A 6 kg battery pack slides into a sheet-metal tunnel in a mobile robot. This piece shuts the tunnel's mouth and holds the pack. Heights are from the chassis plate, widths from the tunnel's middle.
- It screws to two upright ears in one plane, with M4 nuts at ±116 mm, 88 mm up. The ears are 20 mm high and end at ±124 mm.
- The pack's end lies 4.2 mm behind that plane. A foam pad, 140 × 28 mm and 6 mm thick when free, is bonded to this piece, centred 93 mm up, and must be squeezed to 4.2 mm. A like pad, on the tunnel's lip behind the pack, is squeezed as much.
- The tunnel's roof is 117 mm up and begins 6 mm behind the plane.
- The pack's pull handle sticks out up to 46 mm above the plate and must stay free.
- In transport the pack may press forward with 300 N.
- Technicians remove it often, with hand tools.
- 2,000 a year.

Two screws 232 mm apart must hold 300 N that comes through a pad 140 mm long. The bending moment in the middle is 150 × 116 − 150 × 35 = 12,150 N mm. A flat strip of 2 mm steel, 41 mm high, would see about 440 MPa and stay bent. So I fold its upper edge back over the tunnel's roof: as an angle with a 20 mm flange, the same sheet sees about 56 MPa at the flange's edge, counting that an angle bends askew.

It is 2 mm DC01, laser cut, folded once and zinc plated. The flange passes 0.3 mm above the roof, so the face can lie flat on the ears and set the foam's 4.2 mm. The face begins 78 mm above the plate, 32 mm clear of the handle, and backs the whole pad. It is 248 mm wide, flush with the ears. The holes are 4.8 mm, so both screws find their nuts while the foam pushes back.

CAD program (CadQuery, mm):

```python
"""Battery stop. An angle whose flange passes just above the roof of the tunnel, here called the guard. Once the pack is home, its two screws squeeze the foam pads at both ends.
Heights are from the floor under the robot: the chassis plate's top lies at z = 88. The robot's front is toward -y."""

import cadquery as cq

PLATE_Z = (84, 88)
BATTERY = (200, 130, 108)
BATTERY_Y = -120
BATTERY_PLAY = 1
RAIL = (20, 140, 6)
PAD_T = 4.2
BATTERY_STOP_T, BATTERY_STOP_LAP, EAR_H, EAR_Z = 2, 20, 20, 176
HAT_HALF, HAT_FOOT, HAT_SCREW_X = 103, 21, 116


def frontal(y):
    """An upright plane at y that looks forward; its x and y are the robot's x and z."""
    return cq.Workplane("XZ", origin=(0, y, 0))


BATTERY_ENDS = [BATTERY_Y + end * (BATTERY[1] / 2 + PAD_T) for end in (-1, 1)]  # the faces of stop and lip
GUARD_TOP = PLATE_Z[1] + RAIL[2] + BATTERY[2] + BATTERY_PLAY + 2
EAR_SCREWS = [(side * HAT_SCREW_X, EAR_Z) for side in (-1, 1)]

face, lap = BATTERY_ENDS[0], GUARD_TOP + 0.3
front, top = face - BATTERY_STOP_T, lap + BATTERY_STOP_T
stop = (
    cq.Workplane("YZ")
    .polyline([
        (face, EAR_Z - EAR_H / 2),
        (face, lap),
        (face + BATTERY_STOP_LAP, lap),
        (face + BATTERY_STOP_LAP, top),
        (front, top),
        (front, EAR_Z - EAR_H / 2),
    ])
    .close()
    .extrude(HAT_HALF + HAT_FOOT, both=True)
    .edges(cq.selectors.NearestToPointSelector((0, front, top)))
    .fillet(2 * BATTERY_STOP_T)
    .edges(cq.selectors.NearestToPointSelector((0, face, lap)))
    .fillet(BATTERY_STOP_T)
)
stop = stop.cut(frontal(face).pushPoints(EAR_SCREWS).circle(4.8 / 2).extrude(BATTERY_STOP_T))

result = stop
```
